One at each arm's end of a quadcopter: it carries rotor, motor and light, and stands on the floor. Datum: rotor axis x = 0, floor z = 0, arm toward −x.

- Bearings 3 x 6 x 2.5 mm: lower one from z = 29.6, upper one up to z = 56, under the propeller.
- Gear Ø27, z = 22.5 to 29.6; guard it from fingers.
- Motor Ø12, flats 10 mm apart across y, 25 long, base z = 31, axis x = −15.45; Ø5.5 pinion below. It is pushed in from above.
- Arm: 4 mm square tube, 0.5 mm wall, R0.5 corners, centre z = 39, end x = −33, 1.5 mm hole at x = −38, wires inside.
- Circuit board on z = 43.8, x = −40 to −22, screwed at x = −38.
- Cover slides on along the arm, screwed from below at x = −38, z = 32.4.
- 3 mm light shining down at x = −27.5.
- Thrust 1.3 N; landing 10 N at the foot; motor seat to 100 °C.
- 240,000 a year.

Heat at the motor seat rules out ABS, and the gear centres must hold, so I choose PA6-GF30. One moulding fixes shaft and motor to each other, which an assembled bracket would not do as closely.

The bearings sit at the ends of a slim tower, 21.4 mm apart, pressed against shoulders. Three spokes and a web tie it to a teardrop guard round the gear and to the motor's pocket. The guard's wall keeps fingers off from the side only. Open gaps between the spokes would be about 10 mm wide, so a 1.4 mm deck closes them, for 0.9 g more. The underside must stay open for the gear to go in, 29.6 mm wide across the gear and still 18 mm at the mesh. I therefore ask for one more piece, a gear plate, to be clipped under the guard once the gear is in; without it fingers still reach the gear from below, so no pod may run without one. It is 1 mm thick, from z = 24 to 25, with an 8 mm hole for the gear's hub, and its outline stays 0.3 mm inside the guard's wall, clear of the legs. Four hooks pass under the wall, rise outside it and snap 0.5 mm over its top edge at z = 31: two on the straight flanks at x = −12, and two between the middle leg and the side legs. A straight pilot, 11.96 mm and 2.6 mm high, centres the motor; four ribs above steady the can, and a slot in each side lets air out.

The arm's socket is 13 mm deep. A landing load of 10 N at x = 33 is 790 N mm at its mouth, a couple of at least 61 N over that depth. Small ribs in roof and floor grip the tube close to its side walls, where it is stiff. The wires' window behind the tube has its sill at z = 37.6, 0.1 mm above the tube's inner floor; level with the bore's floor, it would lie 0.5 mm below that, and the tube's lower cut edge could chafe them.

The foot has a middle leg and two thin side legs. They slope outward by 17 mm to a curved skid, which widens the stance. A slide forms the socket.

The part in build123d (millimetres):

```python
"""Pod. Bearing tower, motor pocket, gear guard, foot, light well and arm socket in one moulding."""

import math
from build123d import *

WALL = 1.2
DRAFT, SLIGHT_DRAFT, SHUT_OFF = 1, 0.6, 3.5  # the last on edges beside which a mould's halves shut on each other
PILOT = 1.35
BOSS_D = 3.8
LEAD_IN, ROOT_FILLET = 0.3, 0.4
CORNER_R = WALL / 2  # where two walls meet
FOAM_DRAFT, RING_DRAFT = 2, 4  # not used in this part
GLUE = 0.05
ARM_Z, ARM_W = 39, 4
ARM_CORNER = 0.5
ARM_HOLE_IN = 5
ARM_END = -33  # from the rotor axis
SOCKET_BORE, SOCKET_L, SOCKET_W = ARM_W + 0.05, 13, 6.5
SOCKET_PLAIN, SOCKET_RIB_PITCH = 1, 2.8  # behind the mouth, two ribs run along the roof and two along the floor, by the tube's side walls
SOCKET_Z0, SOCKET_Z1 = ARM_Z - ARM_W / 2 - WALL, ARM_Z + ARM_W / 2 + WALL
WIRE_GAP = 2.8  # square window in the socket's end wall, which keeps the wires off the tube's cut edge all round
MODULE = 0.4
PINION_TEETH = 11
GEAR_TEETH = 66
MOTOR_X = -(MODULE * (PINION_TEETH + GEAR_TEETH) / 2 + 0.05)  # 0.1 of backlash in all, and a contact ratio of 1.4
MOTOR_D = 12
MOTOR_FLATS = 10
MOTOR_L = 25
BEARING_D, BEARING_W = 6, 2.5  # MR63
BEARING_GRIP = 0.06
PILOT_GRIP = 0.04
ARM_GRIP, CAN_GRIP = 0.08, 0.1  # across the pod's ribs, which hardly crush: these are the tightest sizes, and the tolerance lies on the loose side
CRUSH_RIB_W, CRUSH_RIB_H, CRUSH_RIB_ANGLE, MOTOR_PILOT_H = 0.6, 6, 35, 2.6
GUARD_R, GUARD_WALL, GUARD_Z0, DECK_Z, GUARD_Z1 = 16, 1.2, 25, 29.6, 31
SPOKE_W, SPOKE_ROOT_H, TOWER_D, TOWER_Z1 = 1.6, 6, 8.6, 56
TOWER_BORE, POCKET_WALL, POCKET_Z1 = 5.3, 1, 43.8
POCKET_SLOT_X, POCKET_SLOT_Z = (-17.5, -12), 35  # cooling slot in each side of the motor's pocket
POCKET_SLOT_R = 2.5  # at the slot's foot
POD_PILOT = 1.1
FOOT_REACH, SKID_H, MID_LEG_W = 17, 4, (6.5, 3.6)
SIDE_LEG_Y, SIDE_LEG_W, SIDE_LEG_T, SIDE_LEG_ROOT, KNEE_Z = 15.4, 4, 1.4, 6.5, 19
LIGHT_X, LIGHT_Z, LIGHT_D = -27.5, 34, 3  # seat for a 3 mm LED, which a drop of glue keeps: a press fit would split the glass-filled boss
COVER_FLOOR = 32.4
UP = (0, 0, 1)
DOWN = (0, 0, -1)
SLOPE, FOAM_SLOPE, RING_SLOPE, SHUT_SLOPE = (math.tan(math.radians(a)) for a in (DRAFT, FOAM_DRAFT, RING_DRAFT, SHUT_OFF))


def level(z):
    return Plane.XY.offset(z)


def turned(x, y, angle):
    a = math.radians(angle)
    return x * math.cos(a) - y * math.sin(a), x * math.sin(a) + y * math.cos(a)


def corners(x, y):
    return [(x, y), (-x, y), (-x, -y), (x, -y)]


def peg(d, root, tip, at=(0, 0), draft=DRAFT):
    """A boss or core pin of diameter d at height root, which tapers toward height tip."""
    plane, length = Plane((*at, root), z_dir=(0, 0, tip - root)), abs(tip - root)
    if not draft:
        return Solid.make_cylinder(d / 2, length, plane)
    return Solid.make_cone(d / 2, d / 2 - length * math.tan(math.radians(draft)), length, plane)


def mouth(d, z, inward, at=(0, 0)):
    """The lead-in of a bore of diameter d that opens at height z."""
    return peg(d + 2 * LEAD_IN, z, z + inward * LEAD_IN, at, 45)


def brick(x0, x1, y0, y1, root, tip, draft=0):
    """A block that tapers from height root toward height tip."""
    less = abs(tip - root) * math.tan(math.radians(draft))
    ends = [Wire.make_polygon([(x0 + s, y0 + s, z), (x1 - s, y0 + s, z), (x1 - s, y1 - s, z), (x0 + s, y1 - s, z)]) for s, z in ((0, root), (less, tip))]
    return Solid.make_loft(ends, ruled=True) if draft else Solid.make_box(x1 - x0, y1 - y0, abs(tip - root), Plane((x0, y0, min(root, tip))))


def frame(x, half, z0, z1, corner=0):
    square = Wire.make_polygon([(x, -half, z0), (x, half, z0), (x, half, z1), (x, -half, z1)])
    return square.fillet_2d(corner, square.vertices()) if corner else square


def arm_socket(mouth_x, plain=SOCKET_L):
    """The square bore for an arm, as far as it is plain, with its lead-in and the wires' window at the socket's end."""
    rows = ((0, SOCKET_BORE / 2 + LEAD_IN), (LEAD_IN, SOCKET_BORE / 2), (plain, SOCKET_BORE / 2))
    bore = Solid.make_loft([frame(mouth_x + x, h, ARM_Z - h, ARM_Z + h, ARM_CORNER) for x, h in rows], ruled=True)
    end = mouth_x + SOCKET_L
    return [bore, brick(end, end + WALL, -WIRE_GAP / 2, WIRE_GAP / 2, ARM_Z - WIRE_GAP / 2, ARM_Z + WIRE_GAP / 2)]


def rounded(block, radius, *open_ends):
    """A block with its edges rounded, but for those round the faces that look the given ways."""
    sharp = [e for end in open_ends for e in block.faces().sort_by(Axis((0, 0, 0), end))[-1].edges()]
    return block.fillet(radius, [e for e in block.edges() if e not in sharp])


def inside_corners(solid):
    """The edges at which two faces meet in a notch."""
    first, found = {}, ShapeList()
    for face in solid.faces():
        for edge in face.edges():
            normal = face.normal_at(edge @ 0.5)
            if normal.cross(first.setdefault(edge, normal)).dot(edge % 0.5) < -0.4:
                found.append(edge)
    return found


def upright(edge):
    return abs((edge % 0.5).Z) > 0.9


TAIL_R = MOTOR_D / 2 + POCKET_WALL + 0.5
POD_STEP_X = MOTOR_X - TAIL_R - 0.3
POD_STEP = [(POD_STEP_X + 0.15 - (z - GUARD_Z0) * SHUT_SLOPE, z) for z in (GUARD_Z0, SOCKET_Z0)]  # from the guard's tail up to the arm socket
POD_SCREW_X = ARM_END - ARM_HOLE_IN


def teardrop(inset, z):
    """The gear guard in plan: round the gear, and out to a tail round the pinion."""
    big, small = GUARD_R - inset, TAIL_R - inset
    angle = math.degrees(math.acos((big - small) / MOTOR_X))
    (ax, ay), (bx, by) = turned(big, 0, angle), turned(small, 0, angle)
    bx += MOTOR_X
    return Wire([Edge.make_three_point_arc((ax, -ay, z), (big, 0, z), (ax, ay, z)), Edge.make_line((ax, ay, z), (bx, by, z)),
                 Edge.make_three_point_arc((bx, by, z), (MOTOR_X - small, 0, z), (bx, -by, z)), Edge.make_line((bx, -by, z), (ax, -ay, z))])


def guard(inset, z1):
    return Solid.extrude_taper(Face(teardrop(inset, GUARD_Z0)), (0, 0, z1 - GUARD_Z0), DRAFT)


def leaning(face):
    """A section at the guard's lower edge, carried down and outward to the floor."""
    return Solid.extrude(Pos(0, 0, GUARD_Z0) * face, (FOOT_REACH, 0, -GUARD_Z0))


def can(grow):
    """The N50 motor's section: round with two flats."""
    with BuildSketch() as section:
        Circle(MOTOR_D / 2 + grow)
        Rectangle(2 * MOTOR_D, MOTOR_FLATS + 2 * grow, mode=Mode.INTERSECT)
    return section.sketch


def lean(z):
    """How far the foot has sloped outward at height z."""
    return FOOT_REACH * (1 - z / GUARD_Z0)


def between_legs(reach):
    """The room between the side legs, which widens toward the floor."""
    half = SIDE_LEG_Y - SIDE_LEG_T / 2
    return brick(-reach, reach, -half, half, GUARD_Z0, 0, -SLIGHT_DRAFT)


def make_foot():
    """A middle leg and two thin side legs, which slope outward to a curved skid."""
    inner, far = GUARD_R - GUARD_WALL, 3 * GUARD_R
    with BuildSketch() as hoop:
        Circle(GUARD_R)
        Circle(inner, mode=Mode.SUBTRACT)
        with Locations((SIDE_LEG_W / 2, 0)):
            Rectangle(far, far, align=(Align.MIN, Align.CENTER), mode=Mode.INTERSECT)
    skid = leaning(hoop.sketch.faces()[0])
    with BuildPart() as legs:
        with BuildSketch(*(Plane.XZ.offset(s * SIDE_LEG_Y) for s in (1, -1))):
            Polygon((lean(0) - 0.5, 0), (lean(0) + SIDE_LEG_W, 0), (lean(KNEE_Z) + SIDE_LEG_W, KNEE_Z), (SIDE_LEG_ROOT, GUARD_Z0), (-0.5, GUARD_Z0), align=None)
        extrude(amount=SIDE_LEG_T / 2, both=True)
        add(between_legs(far), mode=Mode.SUBTRACT)
        add(brick(-far, far, -GUARD_R, GUARD_R, 0, GUARD_Z0, SLIGHT_DRAFT), mode=Mode.INTERSECT)
    with BuildPart() as foot:
        add(skid)
        with BuildSketch(Plane.YZ) as view:
            top, bottom = MID_LEG_W
            Polygon((bottom / 2, SKID_H), (far, SKID_H), (far, GUARD_Z0), (top / 2, GUARD_Z0), align=None)
            fillet(view.vertices().group_by(Axis.Y)[0].sort_by(Axis.X)[0], 2)
            mirror(about=Plane.YZ)
        extrude(amount=far, both=True, mode=Mode.SUBTRACT)
        add(legs.part)
    return foot.part


def spoke():
    """From the guard to the tower, deepest at the tower."""
    rim, half = GUARD_R - GUARD_WALL / 2, SPOKE_W / 2
    rows = ((DECK_Z, rim, half), (GUARD_Z1 - 0.1, rim, half - 0.03), (DECK_Z + SPOKE_ROOT_H, TOWER_D / 2 - 0.5, half - 0.15))
    return Solid.make_loft([Wire.make_polygon([(0, -h, z), (x, -h, z), (x, h, z), (0, h, z)]) for z, x, h in rows], ruled=True)


half, mouth_x, screw, motor = SOCKET_W / 2, ARM_END - SOCKET_L, (POD_SCREW_X, 0), (MOTOR_X, 0)
foot, pocket_wall, pilot, pocket_room = make_foot(), can(POCKET_WALL + 0.2), can(-PILOT_GRIP / 2), can(0.02)
with BuildPart() as seat:
    extrude(pilot, amount=MOTOR_PILOT_H)
    fillet(seat.faces().sort_by(Axis.Z)[0].edges(), ROOT_FILLET)
with BuildPart() as tower:
    add(peg(TOWER_D, DECK_Z, TOWER_Z1, draft=SLIGHT_DRAFT))
    with PolarLocations(0, 3, -90, 270):
        add(spoke())
    extrude(Pos(MOTOR_X, 0, GUARD_Z1) * pocket_wall, amount=POCKET_Z1 - GUARD_Z1, taper=SLIGHT_DRAFT)
    # web from the tower to the motor pocket
    web = ((GUARD_Z1, MOTOR_X, WALL * 0.85), (POCKET_Z1 - 1, MOTOR_X + TAIL_R - 1, WALL * 0.7), (TOWER_Z1 - 1, -TOWER_D / 2 + 0.7, WALL * 0.6))
    add(Solid.make_loft([Wire.make_polygon([(x, -h, z), (0, -h, z), (0, h, z), (x, h, z)]) for z, x, h in web], ruled=True))
    fillet(inside_corners(tower.part).filter_by(upright), CORNER_R)
with BuildPart() as pod:
    add(guard(0, GUARD_Z1))
    # the room for the gears ends under a closed deck, which keeps fingers out; the gear plate's hooks snap over the top edge
    add(guard(GUARD_WALL, DECK_Z), mode=Mode.SUBTRACT)
    add(tower.part)
    # arm socket and light well
    add(brick(mouth_x, MOTOR_X, -half, half, SOCKET_Z0, SOCKET_Z1, DRAFT))
    add(brick(ARM_END, POD_STEP_X + 1, -half, half, SOCKET_Z0, LIGHT_Z - WALL, DRAFT))
    pad = [(x, MOTOR_X - TAIL_R + WALL, half + more, z) for (x, z), more in zip(POD_STEP, (0.35, 0.2))]
    add(Solid.make_loft([Wire.make_polygon([(x0, -h, z), (x1, -h, z), (x1, h, z), (x0, h, z)]) for x0, x1, h, z in pad], ruled=True))
    add(peg(LIGHT_D + 2, LIGHT_Z - WALL, LIGHT_Z - LIGHT_D, (LIGHT_X, 0)))
    add(peg(BOSS_D, SOCKET_Z0, COVER_FLOOR, screw))
    add([peg(BOSS_D, SOCKET_Z1, POCKET_Z1, screw), brick(POD_STEP_X - 0.3, MOTOR_X, 0.3 - half, half - 0.3, SOCKET_Z1, POCKET_Z1, DRAFT)])
    add(foot)
    add(arm_socket(mouth_x, SOCKET_PLAIN), mode=Mode.SUBTRACT)
    with BuildSketch(Plane((ARM_END, 0, ARM_Z), x_dir=(0, 1, 0), z_dir=(1, 0, 0))) as bore:
        RectangleRounded(SOCKET_BORE, SOCKET_BORE, ARM_CORNER)
        with GridLocations(SOCKET_RIB_PITCH, ARM_W - ARM_GRIP + CRUSH_RIB_W, 2, 2):
            Circle(CRUSH_RIB_W / 2, mode=Mode.SUBTRACT)
        fillet(bore.vertices().filter_by(lambda v: min(abs(v.X), abs(v.Y)) < ARM_W / 2 - ARM_CORNER), CRUSH_RIB_W / 2)
    extrude(amount=SOCKET_PLAIN - SOCKET_L, mode=Mode.SUBTRACT)
    add(rounded(brick(ARM_END + WALL, POD_STEP_X - 0.3, -ARM_W / 2, ARM_W / 2, LIGHT_Z, SOCKET_Z1 + 1, -SLIGHT_DRAFT), CORNER_R, UP, DOWN), mode=Mode.SUBTRACT)
    add(peg(LIGHT_D + 2 * GLUE, LIGHT_Z, LIGHT_Z - LIGHT_D, (LIGHT_X, 0), 0), mode=Mode.SUBTRACT)
    add([peg(PILOT, COVER_FLOOR, ARM_Z, screw, 0), peg(POD_PILOT, POCKET_Z1, ARM_Z, screw, 0)], mode=Mode.SUBTRACT)
    # seat for the N50 motor: a straight pilot sets the gears' centres, four ribs steady the can, and two slots cool it
    add(Pos(MOTOR_X, 0, GUARD_Z1) * seat.part, mode=Mode.SUBTRACT)
    extrude(Pos(MOTOR_X, 0, GUARD_Z1 + MOTOR_PILOT_H) * pocket_room, amount=MOTOR_L, taper=-DRAFT, mode=Mode.SUBTRACT)
    add(peg(MOTOR_D / 2, GUARD_Z1, DECK_Z, motor), mode=Mode.SUBTRACT)
    add(rounded(brick(*POCKET_SLOT_X, -MOTOR_D, MOTOR_D, POCKET_SLOT_Z, POCKET_Z1 + 1, -DRAFT), POCKET_SLOT_R, UP, (0, 1, 0), (0, -1, 0)), mode=Mode.SUBTRACT)
    with BuildSketch(level(GUARD_Z1 + MOTOR_PILOT_H)):
        with Locations(motor):
            with Locations(*corners(*turned((MOTOR_D - CAN_GRIP + CRUSH_RIB_W) / 2, 0, CRUSH_RIB_ANGLE))):
                Circle(CRUSH_RIB_W / 2)
    extrude(amount=CRUSH_RIB_H)
    # seats for two MR63 bearings
    add(peg(TOWER_BORE, TOWER_Z1, DECK_Z, draft=SLIGHT_DRAFT), mode=Mode.SUBTRACT)
    for z, inward in ((DECK_Z, 1), (TOWER_Z1, -1)):
        add([peg(BEARING_D - BEARING_GRIP, z, z + inward * BEARING_W, draft=0), mouth(BEARING_D - BEARING_GRIP, z, inward)], mode=Mode.SUBTRACT)

result = pod.part
```
